At the bottom of each leg of a 1.6 kg camera quadcopter, this part meets grass and gravel and softens the landing. The leg is an upright carbon tube, 6 mm outside and 4.8 mm inside, which ends 5.5 mm above the ground on a steel washer of 6 mm outside, 2.7 mm bore and 0.5 mm thickness; the part must stay on in flight, come off by hand when worn, and take 30 N from the leg. A year's aircraft use 160.

A closed rubber cap does the whole job without glue or a clip. EPDM suits outdoor use. The shape has no undercut, so a small two-part mould that parts at the rim can press it.

The bore is 5.4 mm, so the 6 mm leg stretches it by 11% and is gripped over 7 mm of its length. The rim is dished by 1.5 mm to lead the tube in. The outside is 13 mm across and 14 mm tall, which leaves a 3.8 mm wall.

The sole is 5 mm thick. The bare tube would press on it with 30 N / 10.2 mm² = 2.9 MPa along a sharp edge. The washer spreads that to 1.3 MPa and keeps the tube from cutting through. The lower edge has a 1.5 mm radius.

The part in build123d (millimetres):

```python
"""Foot. A closed rubber cap."""

from build123d import *

SOLE_T = 5
FOOT_D, FOOT_H, FOOT_R, FOOT_DISH = 13, 14, 1.5, 1.5
FOOT_BORE = 5.4  # stretched over the leg


def turned_profile(points, mode=Mode.ADD):
    """Revolves (radius, z) points about z in the open part."""
    with BuildSketch(Plane.XZ) as profile:
        Polygon(*points, align=None)
    revolve(profile.sketch, Axis.Z, mode=mode)


with BuildPart() as foot:
    turned_profile([(0, 0), (FOOT_D / 2, 0), (FOOT_D / 2, FOOT_H), (FOOT_D / 2 - FOOT_DISH, FOOT_H), (FOOT_BORE / 2, FOOT_H - FOOT_DISH), (FOOT_BORE / 2, SOLE_T), (0, SOLE_T)])
    fillet(foot.edges().sort_by(Axis.Z)[0], FOOT_R)

result = foot.part
```
